The actuator that raises a child's seat pushes against an upright steel plate through a 10 mm pin, and two of these pieces hold the pin, one on each side of the actuator's 39 mm wide eye. The pin's axis is 16 mm behind the plate's rear face. The actuator can push with 3,500 N, nearly square to the plate, and tilts a little as it works; its housing is wider than the eye and begins 21 mm from the pin. That makes 600 a year, for indoor use.

The push goes almost straight into the plate, so a short, flat lug standing on edge is enough. Each one takes half, 1,750 N. On a 10 mm pin in 5 mm steel that presses with 35 MPa, which plain S235 carries.

The lug is laser cut, 34 mm high, and its whole straight edge is welded to the plate. The pin sits in the middle of that height, with 12 mm of steel above and below the hole.

The rear end is rounded with 16 mm corners and stays within 17.4 mm of the pin's axis. The housing can therefore tilt past it with 3.6 mm to spare.

The 10.1 mm hole is drilled through both lugs after welding. Holes made before it could be pulled out of line by the weld, and the pin would then bind.

The part in OpenSCAD (millimetres):

```openscad
// Lift lug, built lying flat about the pin's axis: x points to the plate, y up.

$fn = 96;

HOOP_TUBE_W = 20;
HOOP_X = 133;
SEAT_BRACKET_T = 12;
SEAT_BRACKET_X = HOOP_X - HOOP_TUBE_W / 2 - SEAT_BRACKET_T;
LIFT_EYE = [95, 358];
LIFT_PIN_D = 10;
LUG_T = 5;
LUG_R = 17;

reach = SEAT_BRACKET_X - LIFT_EYE[0];
corner_r = LUG_R - 1;
eps = 0.01;

module outline() {
    hull() {
        translate([0, -LUG_R]) square([reach, 2 * LUG_R]);
        for (side = [-1, 1])
            translate([corner_r - LUG_R, side * (LUG_R - corner_r)]) circle(r = corner_r);
    }
}

difference() {
    linear_extrude(height = LUG_T) outline();
    translate([0, 0, -eps]) cylinder(d = LIFT_PIN_D + 0.1, h = LUG_T + 2 * eps);
}
```
